Each end of a small shelf in a drone's tail needs a piece that joins it to an upright side plate. Datum: the shelf's top face, at mid length, where it meets the side plate.

- Shelf: 2 mm thick and 9 mm long at this end. Two M2 x 6 screws come up through it, 2.7 mm in from the side plate and 2.5 mm either side of the middle.
- Side plate: a blind slot with round ends, 10.25 x 2.65 mm and 1.8 mm deep, centred 2 mm above the datum. The two side plates are closed on the shelf from outside, so no screw is wanted there.
- A transmitter hangs under the shelf, its edge 5.5 mm in from the side plate.

The load is below 1 N, with steady vibration. Both ends take the same piece. 600 a year.

The slot can take both the weight and the twist if a flat key fills it. The key is 10 x 2.4 mm and 1.5 mm proud: 0.25 mm of play, and 0.3 mm short of the slot's bottom, so the block's face seats first.

Threads this small need metal under vibration, hence 6061, milled from bar with key and outline in one holding. The body is 4 mm high, so the screws end flush after ten turns of M2 thread. It is 5.4 mm wide, which puts the screws on its middle line and leaves 0.1 mm to the transmitter.

At 16 mm long it overlaps the key at both ends. Two legs, 2.4 mm thick, reach 3.5 mm down past the shelf's edges, with 1.1 mm of gap each. The block is symmetrical end to end, so one shape serves both sides.

The part in CadQuery (millimetres):

```python
"""Shelf block. Straddles the shelf, 2 x M2; its key lies in the side plate's slot.
x runs along the shelf's 9 mm length from its middle, y up from its top face, and z toward the side plate, whose face is at z = 5.4:
the brief's datum is (0, 0, 5.4)."""

import cadquery as cq

BLOCK_L, BLOCK_W, BLOCK_H, BLOCK_LEG, BLOCK_PITCH = 16, 5.4, 4, 3.5, 5
KEY_L = 10
KEY_W = 2.4
KEY_H = 1.5


def flipped(corners):
    return [(-x, y) for x, y in reversed(corners)]


def both_sides(half):
    return half + flipped(half)


inner = BLOCK_L / 2 - 2.4
block = (
    cq.Workplane("XY")
    .polyline(both_sides([(inner, 0), (inner, -BLOCK_LEG), (BLOCK_L / 2, -BLOCK_LEG), (BLOCK_L / 2, BLOCK_H)]))
    .close()
    .extrude(BLOCK_W)
    .edges("|Z").filter(lambda e: abs(e.Center().y) < 0.01).fillet(1.1)
    .edges("|Z and <Y").fillet(0.5)
    .edges("|Z and >Y").fillet(0.8)
)

key = cq.Workplane("XY", origin=(0, BLOCK_H / 2, BLOCK_W)).slot2D(KEY_L, KEY_W).extrude(KEY_H)
holes = (
    cq.Workplane("XZ", origin=(0, BLOCK_H, BLOCK_W / 2))
    .rarray(BLOCK_PITCH, 1, 2, 1)
    .circle(1)
    .extrude(BLOCK_H)
)

result = block.union(key).cut(holes)
```
